- A short swinging arm that carries a drill's idler pulley, so that two belts can pull it to its own balance.
- Datum: the top face of the pivot's 25 mm collar, on the pivot's axis. From it a knurled pin, 12.08 mm across and 9 mm long, presses up into the arm.
- 48.17 mm away, the idler's shaft presses down into the arm with a knurled pin, 12.08 mm across and 12 mm long, under a 19 mm shoulder.
- A sheet-metal floor lies 1.2 mm below the datum, and the turning pulley 13 mm above it.
- At full motor torque, belt pull bends the idler's shaft with up to 13 N m where it enters the arm.
- Dry, inside a cover.
- Quantity: 5,000 a year.

Floor and pulley leave 14.2 mm of height, and the idler's pin is 12 mm long. The arm is therefore 12 mm thick, with its underside flush on the pivot's collar and 1 mm clear of the pulley.

Knurled pins stretch the eyes as they go in, and the pivot's eye has only about 4 mm of wall. Grey iron could crack there, so I use ductile iron, sand cast. The mould parts at the underside, and all flanks lean 3 degrees from it. That face is machined in the same clamping as both holes, which keeps the pins square and parallel.

The pivot's end is 21 mm across. The idler's end is 27 mm, so that after draft and the 2 mm edge radius its flat top still carries the whole 19 mm shoulder. That hole goes through; the pivot's stops at 9.5 mm. Beside the pivot's hole only about 8 x 12 mm of section remains, where 13 N m gives 13,000 / (8 x 12² / 6) = 68 MPa.

CAD program (build123d, mm):

```python
"""Idler arm."""

import math
from build123d import *

CAST_DRAFT = 1.5
IDLER_AT, PIVOT_AT = (-8, -10), (24, -46)
IDLER_THROW = round(math.dist(IDLER_AT, PIVOT_AT), 2)
IDLER_ARM_T = 12
IDLER_ARM_ENDS = (21, 27)
IDLER_PIN_D = 12
PIVOT_PIN_L = 9
CUT = Mode.SUBTRACT


def sin(degrees):
    return math.sin(math.radians(degrees))


def cos(degrees):
    return math.cos(math.radians(degrees))


def tan(degrees):
    return math.tan(math.radians(degrees))


def lean(length, draft=CAST_DRAFT):
    """How far a face with draft falls back over a length."""
    return length * tan(draft)


def outline(points, plane=Plane.XZ):
    """A closed outline through (u, v) or (u, v, corner radius); on XZ it is a half section to revolve."""
    with BuildSketch() as sketch:
        Polygon(*[p[:2] for p in points], align=None)
        for u, v, radius in (p for p in points if len(p) == 3):
            fillet(sketch.vertices().sort_by_distance((u, v, 0))[0], radius)
    face = sketch.face()
    return plane * (face if face.normal_at().Z > 0 else -face)


def rod(d, start, end, mode=Mode.ADD):
    """A round boss, or with CUT a hole, between two points."""
    way = Vector(end) - Vector(start)
    add(Solid.make_cylinder(d / 2, way.length, Plane(start, z_dir=way)), mode=mode)


def idler_arm_casting(stock=0):
    """The arm, parted at its underside, where it has stock."""
    small, large = [d / 2 + lean(stock, 2 * CAST_DRAFT) for d in IDLER_ARM_ENDS]
    flank = math.degrees(math.asin((large - small) / IDLER_THROW))
    with BuildPart() as arm:
        with BuildSketch(Plane.XY.offset(-stock)):
            add(outline([(x - r * sin(flank), side * r * cos(flank)) for x, r, side in ((0, small, -1), (IDLER_THROW, large, -1), (IDLER_THROW, large, 1), (0, small, 1))], Plane.XY))
            Circle(small)
            with Locations((IDLER_THROW, 0)):
                Circle(large)
        extrude(amount=IDLER_ARM_T + stock, taper=2 * CAST_DRAFT)
        fillet(arm.edges().group_by(Axis.Z)[-1], 2)
    return arm.part


with BuildPart() as arm:
    add(idler_arm_casting())
    for x, deep in ((0, PIVOT_PIN_L + 0.5), (IDLER_THROW, IDLER_ARM_T)):
        rod(IDLER_PIN_D, (x, 0, 0), (x, 0, deep), CUT)

result = arm.part
```
